- Fixed plate under a robot's turret: it holds the turntable, its drive and its end stops.
- Datum: turret axis; x forward, y left.
- Below: two 25.4 mm tubes at x ±140, M5 bolts at y ±116.
- Above: turntable ring, 300 mm across, M5 screws from below on a 286 mm circle at 45° and every 90°.
- Gearmotor hung below at (73.4, -201.7): 22 mm pilot, four M4 on a 35 mm circle. Its belt drives a pulley of 165 mm pitch radius on the turret.
- Belt tightener on top: M5 at (-5, -197) and (-30, -204).
- Stop posts: M5 bolts at (±180.5, -49). Sensors: M3 pairs, 18 mm apart radially, centred at (±185.6, -22.8).
- Cable box: M4 at (-193, -212) and (-143, -212), with a 27 mm cable hole midway.
- Drive stall 109 N m; knocks tip the ring with 530 N m.
- Side walls at y ±254. One a year.

At stall the belt pulls motor and turntable together with 109 / 0.165 = 660 N. If both sit on one flat plate, their distance can't change and the frame stays out of it. So the base is a single 5 mm 6061 plate, laser-cut, then drilled and tapped.

The tipping moment puts up to 1.9 kN on one ring screw (530 N m over two opposite screws 286 mm apart). The plate is therefore kept whole round the ring, and bolts to both tubes just outside it. The 268 mm centre hole saves weight and still leaves 6 mm of metal inside each ring screw's hole.

The outline is 410 mm wide. It reaches to y -232 on the drive side and only to 162 on the other, where just the ring and the tubes are bolted to it. A window between the cable box and the tightener takes out more weight.

Tightener, sensors and cable box screw into threads in the plate, so nobody has to hold nuts underneath. Motor, stops, ring and tubes get clearance holes.

CAD program (OpenSCAD, mm):

```openscad
// Turret base.

$fn = 96;

CLEAR_4 = 4.5;
CLEAR_5 = 5.5;
PG_PILOT = 22;
PG_CIRCLE = 35;
BIG_GROMMET_HOLE = 27;
PLATE = 5;
WEB = 10;
WINDOW_R = 4;
TUBE_BOLT_Y = 116;
BASE_TUBE_X = 140;
RING_MID = 135.5;
RING_OUTER_BOLT_R = 143;
TURRET_CENTRES = 214.6;
TURRET_MOTOR_WAY = -70;
TURRET_RANGE = [-160, 40];
LUG_R = 187;
LUG_WAY = 150;
TURRET_IDLER = [26, -189];
SLIDE_WAY = 195;
SLIDE_SCREWS = [32, 58];
BASE_BOX = [-168, -212];
JUNCTION_SCREWS = [[-25, 0], [25, 0]];
SWITCH_HOLES = 9;
eps = 0.01;

function polar(r, degrees, about = [0, 0]) = about + r * [cos(degrees), sin(degrees)];

function circle_of(count, r, first = 0, about = [0, 0]) =
    [for (k = [0 : count - 1]) polar(r, first + 360 * k / count, about)];

TURRET_MOTOR = polar(TURRET_CENTRES, TURRET_MOTOR_WAY);
SLIDE_BOLTS = [for (r = SLIDE_SCREWS) polar(r, SLIDE_WAY, TURRET_IDLER)];
STOP_WAYS = [LUG_WAY + TURRET_RANGE[0] - 5.2, LUG_WAY + TURRET_RANGE[1] + 5.2];
SWITCH_WAYS = [LUG_WAY + TURRET_RANGE[0] + 3, LUG_WAY + TURRET_RANGE[1] - 3];

module holes(points, d) {
    for (p = points)
        translate([p[0], p[1], -eps])
            cylinder(h = PLATE + 2 * eps, d = d);
}

// A polygon with all corners rounded.
module rounded(points, radius) {
    offset(r = radius)
        offset(r = -2 * radius)
            offset(delta = radius)
                polygon(points);
}

// The opening between the webs that run along the sides of a convex cell.
module window(cell) {
    translate([0, 0, -eps])
        linear_extrude(PLATE + 2 * eps)
            offset(r = WINDOW_R)
                offset(delta = -WEB / 2 - WINDOW_R)
                    polygon(cell);
}

corners = [
    [-205, -75], [-165, -110], [-203, -190], [-203, -232], [115, -232],
    [165, -120], [205, -75], [205, 0], [160, 125], [70, 162],
    [-70, 162], [-160, 125], [-205, 0]
];

difference() {
    linear_extrude(PLATE)
        rounded(corners, 8);
    holes([[0, 0]], 2 * RING_MID - 3, $fn = 360);
    window([[-130, -222], [-56, -222], [-56, -152], [-130, -135]]);
    holes(circle_of(4, RING_OUTER_BOLT_R, 45), CLEAR_5);
    holes([for (x = [-BASE_TUBE_X, BASE_TUBE_X], y = [-TUBE_BOLT_Y, TUBE_BOLT_Y]) [x, y]], CLEAR_5);
    holes([TURRET_MOTOR], PG_PILOT + 0.3);
    holes(circle_of(4, PG_CIRCLE / 2, 45, TURRET_MOTOR), CLEAR_4);
    holes(SLIDE_BOLTS, 5);
    holes([for (way = STOP_WAYS) polar(LUG_R, way)], CLEAR_5);
    for (way = SWITCH_WAYS)
        holes(circle_of(2, SWITCH_HOLES, way, polar(LUG_R, way)), 3);
    holes([for (p = JUNCTION_SCREWS) BASE_BOX + p], 4);
    holes([BASE_BOX], BIG_GROMMET_HOLE);
}
```
